Thirty times a year we need the rear side plate of a robot's thigh. Put the origin on the lift axis, with the knee axis at x = 70 mm. On each axis sits a freely turning disc, 20.5 mm across, with eight M2 threads on a 16 mm circle and a hollow 8 mm pilot in its centre. A 3.2 mm cable comes out of one pilot, lies along the plate and goes into the other; it is already plugged in at both ends when the plate goes on. A crossbar to the opposite plate has M3 threads at (49.3, 14.1) and (45.0, 0.8). When a foot snags, the axes push the plate in opposite directions with 95 N each, and the crossbar holds it against turning.

The cable is the awkward part: a plate with closed holes couldn't be fitted once both ends are plugged. A 3.4 mm slot therefore runs from each 8.2 mm pilot hole to the lower edge, and the plate slides in under the cable. Only four of each disc's eight threads are used, the diagonal ones, which leaves the slots clear.

The plate is laser-cut from 2 mm 5052 sheet, 23 mm wide, and bows upward between the axes. The load acts in its plane, where it is stiff. At the crossbar, 95 N x 47 mm gives about 38 MPa of bending across the section with both screw holes taken out, against a yield of 193 MPa.

Two 4 mm holes between the axes take cable ties, so the lead stays on the plate while the joints move. The slots' mouths are rounded by 1 mm, to lead the cable in.

The part in CadQuery (millimetres):

```python
"""Femur idler plate."""

import math
import cadquery as cq


def polar(radius, angle, origin=(0, 0)):
    return (
        origin[0] + radius * math.cos(math.radians(angle)),
        origin[1] + radius * math.sin(math.radians(angle)),
    )


SHEET = 2
CLEAR = {2: 2.2, 2.5: 2.7, 3: 3.4, 4: 4.3}
HORN_PCD = 16
PILOT_D = 8
HUB_SLIT = 3.4
FEMUR, FEMUR_W, ELBOW, ELBOW_R = 70, 23, (27, 14), 35
TIE_HOLE, TIES = 4, [(25, 11, 14), (41.5, 9, -18)]  # x, y, and the tied lead's direction there, which the plate's shape doesn't use
SPACER_FROM_KNEE = 24
SPACER_PITCH = 14
RING = [polar(HORN_PCD / 2, 45 * k) for k in range(8)]
IDLER_RING = RING[1::2]
PILOT_HOLE = PILOT_D + 0.2
HIP_ANGLE = math.degrees(math.atan2(ELBOW[1], ELBOW[0]))
KNEE_ANGLE = -math.degrees(math.atan2(ELBOW[1], FEMUR - ELBOW[0]))
SPACER_AT = cq.Location((FEMUR, 0, 0), (0, 0, KNEE_ANGLE)) * cq.Location((-SPACER_FROM_KNEE, 0, 0))
SPACER_HOLES = [(0, j * SPACER_PITCH / 2) for j in (-1, 1)]


def femur_outline(screws):
    hubs = [(0, 0), (FEMUR, 0)]
    hip, knee = hubs
    half = FEMUR_W / 2
    middle = (HIP_ANGLE + KNEE_ANGLE) / 2
    half_turn = math.radians((HIP_ANGLE - KNEE_ANGLE) / 2)
    # Centre of the elbow's bend, below the spine
    bend = polar(ELBOW_R / math.cos(half_turn), middle - 90, ELBOW)
    outer, inner = ELBOW_R + half, ELBOW_R - half
    return (
        cq.Workplane("XY")
        .moveTo(*polar(half, HIP_ANGLE + 90, hip))
        .lineTo(*polar(outer, HIP_ANGLE + 90, bend))
        .threePointArc(polar(outer, middle + 90, bend), polar(outer, KNEE_ANGLE + 90, bend))
        .lineTo(*polar(half, KNEE_ANGLE + 90, knee))
        .threePointArc(polar(half, KNEE_ANGLE, knee), polar(half, KNEE_ANGLE - 90, knee))
        .lineTo(*polar(inner, KNEE_ANGLE + 90, bend))
        .threePointArc(polar(inner, middle + 90, bend), polar(inner, HIP_ANGLE + 90, bend))
        .lineTo(*polar(half, HIP_ANGLE - 90, hip))
        .threePointArc(polar(half, HIP_ANGLE + 180, hip), polar(half, HIP_ANGLE + 90, hip))
        .close()
        .pushPoints(hubs)
        .circle(PILOT_HOLE / 2)
        .pushPoints([(hx + x, hy + y) for hx, hy in hubs for x, y in screws])
        .circle(CLEAR[2] / 2)
        .pushPoints([tie[:2] for tie in TIES])
        .circle(TIE_HOLE / 2)
        .pushPoints([(SPACER_AT * cq.Location((x, y, 0))).toTuple()[0] for x, y in SPACER_HOLES])
        .circle(CLEAR[3] / 2)
    )


def at_slit_mouth(edge):
    c = edge.Center()
    return min(abs(abs(c.x - x) - HUB_SLIT / 2) for x in (0, FEMUR)) < 0.01 and c.y < -HORN_PCD / 2


# Two slots let it slide under the plugged knee lead
slits = (
    cq.Workplane("XY")
    .pushPoints([(0, -FEMUR_W / 2), (FEMUR, -FEMUR_W / 2)])
    .rect(HUB_SLIT, FEMUR_W)
    .extrude(SHEET)
)
plate = (
    femur_outline(IDLER_RING)
    .extrude(SHEET)
    .cut(slits)
    .edges("|Z")
    .filter(at_slit_mouth)
    .fillet(1)
)

result = plate
```
